Each eye of a small talking robot is a glowing rounded rectangle, 10 x 15 mm with 3 mm corners, lit by two three-colour lamps that stand 7 mm apart on a board 9 mm behind the eye's face. The part stands on that board inside a black well, which is 10.2 x 15.2 mm at the face, widens by 0.7 degrees a side toward the board and ends 0.9 mm above it; the well's end is all that can hold the part down, and the neighbouring eye is centred 16.8 mm away. It must glow evenly with no bright spots, carries no load, works dry indoors, and 400,000 are needed a year.

An even glow needs distance and scatter. A flat milky window would leave the lamps to shine on black walls, which swallow their light. I make a cup instead: its face is the eye, and its white side walls turn the light back in. Between board and face there are 7.8 mm in which two lamps 7 mm apart can mix.

Milky polycarbonate, injection moulded, with a face of 1.2 mm and sides of 1 mm. Inside and outside both widen toward the board by 0.7 degrees, so the cup leaves a two-plate mould and keeps 0.1 mm of play in the well.

A brim of 12 x 17 mm, 0.9 mm thick, fills the gap under the well's end and is trapped there, so it needs no glue or clip. It also gives the gate a place that nobody sees. The two brims stay 4.8 mm apart.

CAD program (build123d, mm):

```python
"""Eye diffuser."""

import functools
from build123d import *

DRAFT = 0.7
FACE_Z = 24.5
EYE_W = 10
EYE_H = 15
EYE_R = 3
DIFFUSER_WALL = 1
DIFFUSER_FACE = 1.2
DIFFUSER_BRIM = 0.9
MASK_BACK = 15.5


def diffuser_room(wall):
    """The eye's outline less a wall, from behind the diffuser's face to past its brim."""
    with BuildPart() as room:
        with BuildSketch(Plane.XY.offset(FACE_Z - MASK_BACK - DIFFUSER_FACE * wall / DIFFUSER_WALL)):
            RectangleRounded(EYE_W - 2 * wall, EYE_H - 2 * wall, EYE_R - wall)
        extrude(amount=MASK_BACK - FACE_Z, taper=-DRAFT)
    return room.part


@functools.cache
def make_eye_diffuser():
    """A milky cup over the lamps: its face is the eye, and its white walls turn their light back in. All but the face is hidden in and under the black well."""
    with BuildPart() as diffuser:
        add(diffuser_room(0))
        with BuildSketch():
            RectangleRounded(EYE_W + 2 * DIFFUSER_WALL, EYE_H + 2 * DIFFUSER_WALL, EYE_R + DIFFUSER_WALL)
        extrude(amount=DIFFUSER_BRIM)
        add(diffuser_room(DIFFUSER_WALL), mode=Mode.SUBTRACT)
    return diffuser.part


result = make_eye_diffuser()
```
